This cover closes the back of a tailstock's brake and provides the fixed face against which the disc is clamped. All positions are measured rearward from its joint with the housing.

- Housing: 254 mm drum, 213 mm bore, twelve M8 threads on a 227 mm circle. The joint must keep coolant out.
- Brake disc: 203 mm diameter, rear face at 0.8 mm, to run 0.2 mm clear. It is pressed on between 190 and 202 mm diameter with up to 57 kN. Further in, it must not touch.
- Rotating hub: 100 mm diameter, from 1.8 to 13.8 mm, then tapering. It carries the lip of a 100 × 120 × 8 mm seal at 9 mm. Chips must be kept off the seal.
- The cover is removed for brake service, often after years in coolant.
- The brake clamps only at rest.
- Production: 300 a year.

The clamp force and the 0.2 mm clearance call for a stiff steel plate with one accurate face. I use C45, turned with spigot, joint and seal bore in one chucking. The friction land is then ground and the outside painted.

The land lies 1 mm behind the joint and starts at 190 mm diameter. Inside it the face drops back 1.5 mm, so only the disc's rim touches. It stays soft, as the brake clamps at rest.

The plate is 13 mm thick. Twelve screws share 57 kN, about 4.8 kN each. Levered about the cover's rim, this becomes at most 4.8 × 24 / 8.5 = 13.6 kN, well under an M8 screw's preload of about 25 kN. A 6.5 mm spigot carries an O-ring of 2 mm cord.

The seal goes in from the front, against a 2 mm lip. The lip's 101 mm bore leaves 0.5 mm round the hub, which keeps chips off the rubber. Two M8 holes in the flange take jacking screws, to free a cover that has stuck.

CAD program (FreeCAD, mm):

```python
"""Rear cover. Closes the brake, carries its fixed friction face and shields the rear seal; two M8 holes jack it off."""

import math

import FreeCAD as App
import Part
from FreeCAD import Vector

EDGE, BREAK = 1, 0.5  # chamfers
SPIGOT_PLAY = 0.06  # H7/f6
CLEARANCE = {5: 5.5, 8: 9, 12: 13.5}
COUNTERBORE = {5: 10, 8: 14, 12: 20}
PLATE_T = 29
PLATE_RECESS = 3
BEARING_T = 23
NUT_T = 22
MIDDLE_SEAL = (85, 110, 10)
REAR_SEAL = (100, 120, 8)
SEAL_SPARE, SHIELD_GAP = 0.5, 0.5  # extra depth of a seat; gap that keeps chips from the outer seals
RING_GAP, RING_T = 1, 24
DRUM_L = 90
SHOULDER_W = 10
DISC_T = 0.8
DISC_GAP = 0.2
FRICTION_ID = 190
CARRIER_LIP = 2.5
WASHER_T = 2
COVER_D, COVER_T, COVER_SPIGOT_D, COVER_SPIGOT_L = 244, 13, 213, 6.5
COVER_ROOM_D, COVER_RELIEF, COVER_BORE = 205, 1.5, REAR_SEAL[0] + 2 * SHIELD_GAP
COVER_GLAND_D = 209.7
COVER_GLAND_W = 2.8
COVER_GLAND_Z = -4.8
COVER_SCREWS = 12
COVER_PCD = 227
COVER_SINK = 6.5
JACK_HOLES = 2
COVER_SCREW_START = 180 / COVER_SCREWS
NOSE_Y = PLATE_T - PLATE_RECESS
RING_Y = PLATE_T + RING_GAP
DRUM_FRONT = RING_Y + RING_T
DRUM_BACK = DRUM_FRONT + DRUM_L
FLANGE_T = 23
ABUTMENT_L = 1
FRONT_CONE_Y = NOSE_Y + FLANGE_T + ABUTMENT_L
SHOULDER_Y = FRONT_CONE_Y + BEARING_T
NUT_Y = SHOULDER_Y + SHOULDER_W + BEARING_T
CARRIER_Y, CARRIER_L = NUT_Y + NUT_T + 1, SEAL_SPARE + MIDDLE_SEAL[2] + CARRIER_LIP
TAIL_Y = CARRIER_Y + CARRIER_L
DISC_Y = TAIL_Y + WASHER_T
HUB_Y = DISC_Y + DISC_T
FRICTION_Z = HUB_Y + DISC_GAP - DRUM_BACK
SHIELD_Z = FRICTION_Z + COVER_RELIEF + SEAL_SPARE + REAR_SEAL[2]


def half_section(*corners):
    """Half section of a round piece from (diameter, z) corners; a third number chamfers the corner."""
    points = [Vector(d / 2, 0, z) for d, z, *_ in corners]
    outline = []
    for i, (point, corner) in enumerate(zip(points, corners)):
        if len(corner) == 3:
            for neighbour in (points[i - 1], points[(i + 1) % len(points)]):
                outline.append(point + (neighbour - point).normalize() * corner[2])
        else:
            outline.append(point)
    return Part.Face(Part.makePolygon(outline + outline[:1]))


def revolve(face):
    """Full turn of a half section about Z."""
    return face.revolve(Vector(0, 0, 0), Vector(0, 0, 1), 360)


def on_pitch_circle(count, start, z):
    """Evenly spaced points on the screws' pitch circle."""
    angles = [math.radians(start + i * 360 / count) for i in range(count)]
    return [Vector(COVER_PCD / 2 * math.cos(a), COVER_PCD / 2 * math.sin(a), z) for a in angles]


seal_d = REAR_SEAL[1]
spigot_d, gland_end = COVER_SPIGOT_D - SPIGOT_PLAY, COVER_GLAND_Z + COVER_GLAND_W
cover = revolve(half_section(
    (COVER_ROOM_D, -COVER_SPIGOT_L), (spigot_d, -COVER_SPIGOT_L, BREAK), (spigot_d, 0),
    (COVER_D, 0, BREAK), (COVER_D, COVER_T, BREAK), (COVER_BORE, COVER_T, BREAK), (COVER_BORE, SHIELD_Z),
    (seal_d, SHIELD_Z), (seal_d, FRICTION_Z + COVER_RELIEF, EDGE),
    (FRICTION_ID, FRICTION_Z + COVER_RELIEF), (FRICTION_ID, FRICTION_Z), (COVER_ROOM_D, FRICTION_Z)))
cover = cover.cut(revolve(half_section(
    (COVER_GLAND_D, COVER_GLAND_Z), (COVER_D, COVER_GLAND_Z),
    (COVER_D, gland_end), (COVER_GLAND_D, gland_end))))

holes = [Part.makeCylinder(CLEARANCE[8] / 2, COVER_T, p)
         for p in on_pitch_circle(COVER_SCREWS, COVER_SCREW_START, 0)]
holes += [Part.makeCylinder(COUNTERBORE[8] / 2, COVER_SINK, p)
          for p in on_pitch_circle(COVER_SCREWS, COVER_SCREW_START, COVER_T - COVER_SINK)]
holes += [Part.makeCylinder(8 / 2, COVER_T, p) for p in on_pitch_circle(JACK_HOLES, 0, 0)]
cover = cover.cut(holes)

result = cover
Part.show(result)
```
